Torque has to get from a gearbox shaft to a vehicle's drive wheel, and nothing else should. The wheel has its own bearings, and the shaft must not be bent by small errors between the two.

Take the wheel's outer face as datum, depths inward. That face is a flat ring from 74 to 104 diameter with six M6 threads on an 88 circle. The shaft is 20 in diameter and ends 13 deep. Its 6 mm key runs from 17 to 49 deep. Round the shaft stands a fixed tube of 35 bore whose end is 5 deep. Outside the wheel, a fixed plate leaves 12 mm for this part and its screws.

Torque is 28 N m rated and 80 at peak, both ways. 600 a year.

The part is a disc with a long hub, turned from C45 with a broached keyway. The hub is 33 in diameter, so it turns inside the fixed tube with 1 mm all round, and reaches 40 deep to cover 23 mm of the key.

At 80 N m the key pushes with 80 / 0.010 = 8 kN. Over some 20 × 2.5 mm of flank that is 160 MPa, acceptable as a peak in C45; at rated torque it is 56.

The disc is 104 across, as wide as the wheel's seat, and 6 thick. With low button heads it takes 9.3 of the 12 mm outside.

It has no spigot in the wheel. The shaft alone centres it, and 6.6 mm holes let the M6 screws follow before they are tightened. Torque then passes by friction: 80 / 0.044 / 6 = 300 N at each screw.

The loose holes take up errors in the wheel's hole circle, but not an offset between the axes of shaft and wheel bearings. Once tight, the flange carries that offset round with the wheel and bends the shaft by up to twice as much in each turn, so the need is not fully met. Tube and gearbox are centred in one 60 mm bore, drawn with 0.02 and 0.01 mm of slack: the axes can lie 0.015 mm apart, and the shaft is bent by up to 0.03. Before the flange goes on, a dial gauge fixed to the wheel and turned round the standing shaft must therefore show no more than 0.03 mm; beyond that, tube or gearbox is reseated.

The gauge limits the bending but doesn't end it, and a thinner disc wouldn't either: it yields to tilt, not to an offset. The usual cure is an Oldham coupling, whose middle piece slides both ways, but the brief leaves room for one part and its screws only. The choice is therefore the lead engineer's: to allow a bend of up to 0.03 mm in each turn, if the gearbox's maker accepts the load that it puts on the output bearings, or to make room for such a coupling.

CAD program (CadQuery, mm):

```python
"""Drive flange. Takes its centre from the reducer's shaft alone, and is screwed to the wheel through clearance holes."""

import cadquery as cq

REDUCER_SHAFT = 20
REDUCER_KEY = 6
KEY_DEPTH = {6: 2.8, 5: 2.3}  # keyways in hubs, DIN 6885
WHEEL_BOSS = 104
WHEEL_PCD = 88
FLANGE_T, FLANGE_HUB = 6, (33, 40)
CLEAR = {3: 3.4, 4: 4.5, 5: 5.5, 6: 6.6, 8: 9}  # clearance holes


def keyway(shaft, key, start, end):
    reach = shaft / 2 + KEY_DEPTH[key]
    return cq.Workplane("XY", origin=(0, 0, start)).box(reach, key, end - start, centered=(False, True, False))


hub, length = FLANGE_HUB
boss = cq.Workplane("XY").circle(hub / 2).extrude(-length).faces("<Z").edges().chamfer(0.5)

flange = (
    cq.Workplane("XY")
    .circle(WHEEL_BOSS / 2)
    .extrude(FLANGE_T)
    .faces(">Z").edges().chamfer(1)
    .faces("<Z").edges().chamfer(0.5)
    .union(boss)
    .faces(">Z").workplane()
    .hole(REDUCER_SHAFT)
    .edges(cq.selectors.RadiusNthSelector(0)).chamfer(0.5)
    .cut(keyway(REDUCER_SHAFT, REDUCER_KEY, -length, FLANGE_T))
    .faces(">Z").workplane(origin=(0, 0, FLANGE_T))
    .polarArray(WHEEL_PCD / 2, 30, 360, 6)
    .hole(CLEAR[6])
)

result = flange
```
